In a ball-lifting robot, a vertical plate guides balls up the left lane. This part carries that plate and steadies the board that divides the two lanes.

Distances are from the board's middle plane, towards the left:
- The board is 6 mm thick and must be free to drop in past the part's end.
- At 292.3 mm is the inner face of a side rail, a painted 25.4 mm square aluminium tube at the same height, welded to its neighbours.
- The lane plate lies on the part's front face, from 140 mm below the part's mid-height to 62 mm above it, held by 4.8 mm blind rivets at 101, 131, 161 and 191 mm.
- The board's angle bracket is riveted to the same face at 17 and 33 mm.
- A welded strip, 19 mm high, joins the rear face to a matching rail on the right.
- A squeezed ball pushes the plate back with up to 100 N (estimate), centred at 146 mm.

One is needed a year.

The part is a short beam that must weld to an aluminium tube and offer a flat front face. The side rail's own stock does both: 25.4 mm square 6061 tube with 1.6 mm walls, sawn square and painted with the frame.

It is 288.8 mm long. That reaches from the side rail to 3.5 mm from the middle plane and leaves the board 0.5 mm of play.

The thin strip at the rear can't carry much bending, so the part is counted as a cantilever from the side rail. The moment at the weld is 100 x 146 = 14.6 N m. The section modulus is about 1,140 mm³, so the bending stress is 13 MPa. A ball at the plate's lower edge, 140 mm below mid-height, also twists the part with 100 x 140 = 14 N m. That puts about 8 MPa of shear in the walls. Together they come to 19 MPa, low even for metal softened by welding. The wall is thin for mass, and strength doesn't ask for more.

Six holes of 4.9 mm go through the front wall only, at mid-height. A jig places them before welding, so plate and bracket can be riveted from the front. The rear wall stays whole for the joining strip.

The part in build123d (millimetres):

```python
"""Left lane rail. y = 0 is its end beside the dividing board, 3.5 from the board's middle plane; +y is left, +x is the front."""

from build123d import *

X, Y, Z = Vector(1, 0, 0), Vector(0, 1, 0), Vector(0, 0, 1)
UP_FROM = (Align.CENTER, Align.CENTER, Align.MIN)
TUBE, TUBE_WALL = 25.4, 1.6  # tower tube, square
CLEAR = {3: 3.4, 4: 4.5, 5: 5.5, 6: 6.6}  # clearance holes, by thread
RIVET_HOLE = 4.9
SIDE_Y = 305  # centre line of the inner rails and the tower's sides
IN_Y = SIDE_Y - TUBE / 2
LANE_Y = 146
LANE_PLATE_RIVETS = (-45, -15, 15, 45)
WHEEL_SLOT = CLEAR[5] + 6
PLYWOOD = 6
DIVIDER_PLAY = 0.5
CLEAT_RIVETS = (14, 30)


def drill(at, way, d, depth):
    """A hole in the part that is being built."""
    with Locations(Plane(at, z_dir=way)):
        Cylinder(d / 2, depth, align=UP_FROM, mode=Mode.SUBTRACT)


def wall_holes(places, face, d, through=False, rise=0):
    """Holes at these places along a tube, in the wall that looks toward face, or through both walls."""
    return [(place, face, d, through, rise) for place in places]


def tube(along, size, wall, span, drilled=(), slots=()):
    """Rectangular tube, from its own origin along an axis. span and the holes' places are measured in the robot."""
    section = Plane.YZ if along == X else Plane.ZX if along == Y else Plane.XY
    with BuildPart() as part:
        with BuildSketch(section):
            Rectangle(*size)
            Rectangle(size[0] - 2 * wall, size[1] - 2 * wall, mode=Mode.SUBTRACT)
        extrude(amount=span[1] - span[0])
        for place, face, d, through, rise in drilled:
            width = size[0] if abs(face.dot(section.x_dir)) > 0.5 else size[1]
            drill(along * (place - span[0]) + face * width / 2 + Z * rise, -face, d, width if through else wall)
        if slots:
            with BuildSketch(Plane.XZ):
                with Locations(*[(x - span[0], z) for x, z in slots]):
                    SlotOverall(WHEEL_SLOT, CLEAR[5])
            extrude(amount=size[0], both=True, mode=Mode.SUBTRACT)
    return part.part


def tower_tube(along, span, drilled=()):
    return tube(along, (TUBE, TUBE), TUBE_WALL, span, drilled)


LANE_RAIL = (PLYWOOD / 2 + DIVIDER_PLAY, IN_Y)
rivets = [PLYWOOD / 2 + y for y in CLEAT_RIVETS]

result = tower_tube(Y, LANE_RAIL, wall_holes(rivets + [LANE_Y + y for y in LANE_PLATE_RIVETS], X, RIVET_HOLE))
```
